The foot of a robot that rides a skateboard is a flat plate, 205 × 125 mm with cut corners, with a force sensor 58 mm across and 40 mm high on its middle; this cover closes the foot round the sensor and must never touch it, or the readings are false. From the plate's top at z = 0, x forward, M3 threads wait at (±54, ±27), the sensor's cable comes down at x = −84, and the ankle leaves room up to z = 43. On the right foot, two cable ties 7.6 mm wide pass down through foot and board at (85, 27) and (−85, −27) and back round the edge, pulling with about 35 N each. Four covers are needed a year, for left and right feet alike.

The cover carries no weight, only the pull of two ties, and four a year don't justify a mould. I print it in PA12 with 2 mm walls, save for one side of each screw well.

It follows the plate's outline up to z = 24, then slopes in to a flat top of 156 × 88 mm at z = 38, which stays 5 mm under the ankle. The ties lie over the slope near the rim, where the wall below is upright and passes part of their pull straight to the plate. The rest bears on the roof at the edge of each tie's hole, 13 mm inside that wall: about 30 N square to the slope, 15 mm along it. Were the roof held by the wall alone, over a width of 30 mm, that would be 450 N mm and about 23 MPa, half of what PA12 bears.

The hole for the sensor is 61 mm, so there is 1.5 mm of air all round.

The screws sit at the bottom of four wells with 3 mm floors. The heads clamp the cover directly onto the plate, and short screws do. The wells' walls also prop the roof. The slanting one thins to 0.8 mm round the well's narrow end, which still prints; the two straight ones are 2 mm thick and do most of the propping.

All four tie holes are there, 9 mm wide, though only two are used, and only on the right foot. The cover is the same on both sides of its middle, so one shape fits either foot. A 12 mm hole at the back lets the cable in.

The model, in build123d:

```python
"""Shoe."""

import math
from build123d import *

WALL = 2                        # printed covers
CLEAR = {3: 3.4, 4: 4.5, 5: 5.5}
FLANGE = 3
FOOT, FOOT_CHAMFER = (205, 125), 24
SENSOR_D = 58
SHOE_RIM, SHOE_HEIGHT, SHOE_TOP = 24, 38, (156, 88)
SHOE_SCREWS, SHOE_CABLE = (108, 54), -84
TIE_HOLES = (170, 54)
TIE_HOLE_D = 9
X = Vector(1, 0, 0)
Y = Vector(0, 1, 0)
Z = Vector(0, 0, 1)
DOWN = (Align.CENTER, Align.CENTER, Align.MAX)
CUT = Mode.SUBTRACT


def face(origin, normal=Z, x=None):
    """The plane of a face, its normal pointing out of the material."""
    return Plane(Vector(origin), x_dir=x or (Y if abs(normal.X) > 0.9 else X), z_dir=normal)


def level(z, normal=Z):
    return face((0, 0, z), normal)


def grid(a, b, about=(0, 0)):
    return [(about[0] + i * a / 2, about[1] + j * b / 2) for i in (-1, 1) for j in (-1, 1)]


def outline(corners):
    """A flat face from corners (x, y) or (x, y, radius)."""
    area = sum(a[0] * b[1] - a[1] * b[0] for a, b in zip(corners, corners[1:] + corners[:1]))
    shape = Face(Wire.make_polygon([c[:2] for c in (corners if area > 0 else corners[::-1])]))
    for corner in corners:
        if len(corner) > 2:
            shape = shape.fillet_2d(corner[2], [shape.vertices().sort_by_distance((*corner[:2], 0))[0]])
    return shape


def both_sides(corners):
    """Completes the +y half of an outline."""
    return corners + [(c[0], -c[1], *c[2:]) for c in reversed(corners) if c[1]]


def holes(plane, spots, d, depth):
    with Locations(*[plane.location * Pos(*spot) for spot in spots]):
        Cylinder(d / 2, depth, align=DOWN, mode=CUT)


def pockets(plane, shapes, depth):
    for shape in shapes:
        extrude(plane * shape, amount=depth, dir=-plane.z_dir, mode=CUT)


def slab(plane, shape, height):
    extrude(plane * shape, amount=height, dir=plane.z_dir)


def foot_outline(size=FOOT, inset=0):
    x, y, cut = size[0] / 2 - inset, size[1] / 2 - inset, FOOT_CHAMFER * size[1] / FOOT[1] - 0.6 * inset
    return outline(both_sides([(-x, y - cut, 12), (cut - x, y, 12), (x - cut, y, 12), (x, y - cut, 12)]))


with BuildPart() as shoe:
    for wall, mode in ((0, Mode.ADD), (WALL, CUT)):
        rim, top = foot_outline(inset=wall), foot_outline(SHOE_TOP, wall / 2)
        loft([rim, Pos(0, 0, SHOE_RIM - wall * 0.6) * rim, Pos(0, 0, SHOE_HEIGHT - wall) * top], ruled=True, mode=mode)
    for x, y in grid(*SHOE_SCREWS):     # three-cornered wells for the screws
        i, j = math.copysign(1, x), math.copysign(1, y)
        well = lambda grow: outline([(x - i * (24 + 2.4 * grow), y + j * (7 + grow), 3 + grow), (x + i * (9 + grow), y + j * (7 + grow), 3 + grow), (x + i * (9 + grow), y - j * (15 + 1.9 * grow), 3 + grow)])
        slab(Plane.XY, well(WALL), SHOE_HEIGHT - 1)
        pockets(level(SHOE_HEIGHT), [well(0)], SHOE_HEIGHT - FLANGE)
    holes(level(FLANGE), grid(*SHOE_SCREWS), CLEAR[3], FLANGE)
    holes(level(SHOE_HEIGHT), [(0, 0)], SENSOR_D + 3, 2 * WALL)
    holes(level(SHOE_HEIGHT), grid(*TIE_HOLES), TIE_HOLE_D, SHOE_HEIGHT)
    holes(level(SHOE_HEIGHT), [(SHOE_CABLE, 0)], 12, 12)     # the sensor's cable

result = shoe.part
```
